- Holds the rear end of the pin on which a vehicle's front axle unit sways.
- Datum: the face that looks at the swaying part, 75.5 mm from the middle of the joint. The flange of a bronze bush runs 0.5 mm from it, and presses on it with 6 kN in reverse at full thrust.
- Pin: 40 mm across, reaching 27.5 mm past the datum. It must neither turn nor slide here. It has an 8 mm cross hole, 19.5 mm past the datum.
- Support: an upright 8 mm plate, from 2.5 to 10.5 mm past the datum, with a 56.4 mm hole.
- A matching support for the pin's other end stands 151 mm away, on the same axis.
- Load: 30 kN across the pin at full thrust.
- Mud and water reach it. 50 a year.

At 30 kN the pin presses on 40 x 27.5 mm of bore, which is about 27 N/mm². Plain S355 is enough, since nothing turns in the bore. The bush's flange does rub on the inner face, with 6 kN on about 900 mm². That is 7 N/mm², which S355 bears against bronze.

The part is a ring, 56 mm outside and 32 mm long, turned from heavy tube. Its wall is 9 mm as turned and 8 mm once bored, which leaves metal round the cross hole. The outside is 0.4 mm smaller than the plate's hole, so it slips in for welding.

Welding pulls the ring out of line with the one at the pin's other end. The 40 mm bore is therefore finished afterwards, through both in one pass, and masked from the powder coat. A ring turned straight to 40 mm would leave nothing to cut, so this one is turned, and drawn, with a 38 mm bore: that leaves 1 mm all round. The ring at the other end needs the same 38 mm bore, which is asked of its designer. The inner face is masked too, as the bush's flange rubs on it.

An 8 mm hole goes right across, 19.5 mm from the inner face. A spring pin there locks the sway pin against turning and sliding. The hole's edge is 5 mm clear of the support plate and 8.5 mm from the outer end. Both ends have 1 mm chamfers outside. Those inside are turned to 2 mm, of which the boring leaves 1 mm, so the pin enters easily.

The part in CadQuery (millimetres):

```python
"""Rear boss."""

import cadquery as cq

PIN_D = 40
BORING = 2  # left across the bore, for the pass through both bosses after welding
BOSS_D = 56
BOSS_IN = 75.5
BOSS_LONG = 32
SPRING_PIN_AT = 95
SPRING_PIN_D = 8


def make_front_boss():
    return (
        cq.Workplane("XY")
        .circle(BOSS_D / 2)
        .circle((PIN_D - BORING) / 2)
        .extrude(BOSS_LONG)
        .edges("%CIRCLE")
        .edges(cq.selectors.RadiusNthSelector(0))
        .chamfer(1 + BORING / 2)  # 1 mm of it is left once bored
        .edges("%CIRCLE")
        .edges(cq.selectors.RadiusNthSelector(-1))
        .chamfer(1)
    )


spring_pin_hole = (
    cq.Workplane("YZ", origin=(0, 0, SPRING_PIN_AT - BOSS_IN))
    .circle(SPRING_PIN_D / 2)
    .extrude(BOSS_D / 2 + 1, both=True)
)

boss = make_front_boss().cut(spring_pin_hole)

result = boss
```
